A robot's nose has a beacon on a shelf and a small roof, the brow, above it. This part holds up the brow's right side. A mirrored part does the left.

Origin: centre plane, front panel's face, shelf's top. Sizes in mm, given as right / forward / up.

- Shelf: M4 nuts at 41 / 14 / 0 and 41 / 42 / 0.
- Brow: side wall at 55.5 right, from 161 to 189 up, reaching 165 forward. M4 nuts in it at 12 and 147 forward, 174 up.
- Beacon: 93 across, 132 high, its centre 141 forward on the centre plane. It must be seen from the side.
- Air slots in the panel, out to 31 right and from 132 to 158 up, must stay open.
- The beacon's 4 mm lead climbs about 22 right and 50 to 55 forward, enters the panel on the centre plane at 91 up, and should be hidden from the side.

The brow weighs under 0.3 kg. Outdoors; 150 a year.

The load is tiny, so this is a folding job: 1.5 mm 5052 aluminium, laser-cut and bent three times.

From the bottom up, a 21 mm toe lies on the shelf with two 4.5 mm holes. A column rises from it, 29 mm from the centre plane and 54.5 mm deep. It hides the climbing lead and ends about 40 mm behind the beacon, which stays visible from the side. So does the lead where it crosses the shelf between them and starts to climb, up to about 38 mm above the shelf, so the part as drawn misses that need. The toe and the lowest 40 mm of the column must run on to 95 mm forward. That covers the lead as far as the beacon's rear and hides none of the beacon; 29 mm from the centre plane, the longer foot also passes clear of its round base. At 115 mm up the sheet leans outward, so that it passes outside the air slots, and at 161 mm it turns upright again as a 28 mm band against the brow's wall.

The band runs 158.5 mm forward to reach the brow's front screw. The leaning face is cut back along a slant from there to the column, so from the side its edge hides only the beacon's rear top corner, by 4 mm at most. The rear edge stands 0.5 mm off the panel, which leaves room for paint.

The model, in CadQuery:

```python
"""Nose right. x runs to the left from the centre plane, y backward and z up; the front panel's face is at y = -212, the shelf's top at z = 499."""

import math
import cadquery as cq

CLEAR = {2: 2.4, 3: 3.4, 4: 4.5, 5: 5.5, 6: 6.6}
BEND_R = {1.5: 1.5, 2: 2, 3: 4}  # inside radius by thickness
THIN_FOAM_GAP = 1
SKIN_T = 1.5
FRONT_Y = -209.5
PANEL_Y = FRONT_Y - THIN_FOAM_GAP - SKIN_T
NOSE_X = 57
NOSE_TIP_X = 29
KNEE_Y = -371
LEDGE_TOP = 499
BROW_Z = 688
BROW_LOW = 660
BROW_SCREW_Y = (-224, -359)
COLUMN_Z, COLUMN_Y, COLUMN_SCREW_X, COLUMN_SCREW_Y = 614, -267, 41, (-226, -254)

BROW_BOLT_Z = (BROW_Z + BROW_LOW) / 2 - 1

back, foot, chin = PANEL_Y - 0.5, LEDGE_TOP + SKIN_T, BROW_LOW - 12
toe_x = NOSE_X - 7
run, rise = NOSE_X - NOSE_TIP_X, BROW_LOW - COLUMN_Z
half = math.tan(math.atan2(run, rise) / 2)
mitre = SKIN_T * half
r_in = BEND_R[SKIN_T]
r_out = r_in + SKIN_T

# Band, slope, column and toe as one folded section
piece = (
    cq.Workplane("XZ", origin=(0, back, 0))
    .polyline([
        (-NOSE_X, BROW_Z),
        (-NOSE_X, BROW_LOW),
        (-NOSE_TIP_X, COLUMN_Z),
        (-NOSE_TIP_X, foot),
        (-toe_x, foot),
        (-toe_x, LEDGE_TOP),
        (-NOSE_TIP_X + SKIN_T, LEDGE_TOP),
        (-NOSE_TIP_X + SKIN_T, COLUMN_Z + mitre),
        (-NOSE_X + SKIN_T, BROW_LOW + mitre),
        (-NOSE_X + SKIN_T, BROW_Z),
    ])
    .close()
    .extrude(back - KNEE_Y)
)

# Both faces of each bend
for x, z, radius in [
    (-NOSE_X, BROW_LOW, r_out),
    (-NOSE_X + SKIN_T, BROW_LOW + mitre, r_in),
    (-NOSE_TIP_X, COLUMN_Z, r_in),
    (-NOSE_TIP_X + SKIN_T, COLUMN_Z + mitre, r_out),
    (-NOSE_TIP_X, foot, r_in),
    (-NOSE_TIP_X + SKIN_T, LEDGE_TOP, r_out),
]:
    middle = (x, (back + KNEE_Y) / 2, z)
    piece = piece.edges("|Y").edges(cq.selectors.NearestToPointSelector(middle)).fillet(radius)

# The slope narrows from the knee to the column, square to its own sheet
setback = r_in * half
chin_up = math.hypot(run, rise) * (chin - COLUMN_Z) / rise
setback_y = COLUMN_Y + (KNEE_Y - COLUMN_Y) * setback / chin_up
slope_plane = cq.Plane(origin=(-NOSE_TIP_X, 0, COLUMN_Z), xDir=(-run, 0, rise), normal=(-rise, 0, -run))
waste = (
    cq.Workplane(slope_plane)
    .polyline([
        (-150, COLUMN_Y),
        (setback, COLUMN_Y),
        (setback, setback_y),
        (chin_up, KNEE_Y),
        (chin_up, KNEE_Y - 5),
        (-150, KNEE_Y - 5),
    ])
    .close()
    .extrude(100, both=True)
)
piece = piece.cut(waste)

# Rounded corners of the band and the toe
piece = piece.faces(">Z").edges("|X").fillet(2)
piece = piece.edges("|Z").edges("<Z").fillet(3)

# Screw holes
result = (
    piece
    .copyWorkplane(cq.Workplane("YZ"))
    .pushPoints([(y, BROW_BOLT_Z) for y in BROW_SCREW_Y])
    .hole(CLEAR[4])
    .copyWorkplane(cq.Workplane("XY", origin=(0, 0, foot)))
    .pushPoints([(-COLUMN_SCREW_X, y) for y in COLUMN_SCREW_Y])
    .hole(CLEAR[4])
)
```
